The tilting hand of a robot wrist hangs between two cheeks; a reducer carries it on one side, and this part supports a ball bearing on the other. Take the thin cheek's outer face as zero and measure inward. The cheek has a 96 mm bore and ends at 28 mm, and 24 M5 threads lie on a 124 mm circle in its face. The bearing, 60 × 85 × 13 mm and sealed on both sides, sits at 32 to 45 mm, and a 44 mm cup of the moving hand reaches out through it as far as 35 mm. Outside, the part may be 160 mm across. The bearing may load it with 7 kN radially, and the joint must keep out coolant. It has to come out from outside, so that the bearing can be changed. Quantity: 1,000 a year.

Alignment matters more than strength here: the bearing must share its axis with the reducer across the wrist. So the 60 mm journal and the 96 mm pilot are turned in one chucking, from C45, whose seat keeps its size when bearings are pressed on and drawn off.

The pilot fills the cheek's bore over its full 28 mm. A 66 mm shoulder, 4 mm long, then holds the inner ring clear of the cheek. The load acts only 10.5 mm from the pilot, so 7 kN makes just 74 N·m. A 48 mm recess, 11 mm deep, gives the cup 2 mm all round and 1 mm at its end. It leaves a 6 mm wall under the bearing.

The middle stays solid, which closes the cheek's bore without a separate cover. The flange needs no sealant: what creeps past it only reaches the 4 mm gap between cheek and hand, which is open anyway. There only the bearing's own seals keep coolant out. A 146 mm flange, 8 mm thick, lies on the cheek's face and takes the 24 screws, their heads sunk by 3 mm. After the screws are out, the way is free for the part to come straight outward with the whole bearing. But the close pilot and the bearing's seat in the hand hold it, and a flange that lies flat on the cheek gives nothing to draw it by. So two M6 jacking threads go right through the flange, opposite each other on a 110 mm circle and midway between screws, which leaves 2.4 mm of metal beside the sunk heads. Two M6 × 30 screws in them press on the cheek's face and can lift the part by 22 mm; after 13 mm the bearing is out of the hand, and the pilot then slides out by hand. In service, set screws 6 mm long close the threads and stay clear of the cheek.

The part in CadQuery (millimetres):

```python
"""Trunnion. z = 0 is its inner end, 45 inside the cheek's outer face, and z runs outward: that face is at z = 45."""

import cadquery as cq

PRESS = 0.02
SLIP = -0.05
LEAD_IN = 0.5
CLEAR = {5: 5.5}
B61912_BORE, B61912_WIDTH = 60, 13

TRUNNION_PILOT = 96
edge = 1

seat = (B61912_BORE + PRESS) / 2
pilot = (TRUNNION_PILOT + SLIP) / 2

outside = [
    (seat - edge, 0), (seat, edge), (seat, B61912_WIDTH),
    (33 - edge, B61912_WIDTH), (33, B61912_WIDTH + edge), (33, 17),
    (pilot - edge, 17), (pilot, 17 + edge), (pilot, 45),
    (73 - edge, 45), (73, 45 + edge), (73, 53 - edge), (73 - edge, 53),
]
inside = [
    (50 + LEAD_IN, 53), (50, 53 - LEAD_IN), (50, 51), (0, 51),
    (0, 11), (24, 11), (24, LEAD_IN), (24 + LEAD_IN, 0),
]

result = (
    cq.Workplane("XZ")
    .polyline(outside + inside)
    .close()
    .revolve(360, (0, 0, 0), (0, 1, 0))
    # heads and screws
    .faces(">Z")
    .workplane(origin=(0, 0, 53))
    .polarArray(62, 7.5, 360, 24)
    .cboreHole(CLEAR[5], 10, 3)
    # jacking threads: screws in them press the flange off the cheek's face
    .faces(">Z")
    .workplane(origin=(0, 0, 53))
    .polarArray(55, 0, 360, 2)
    .hole(6)
)
```
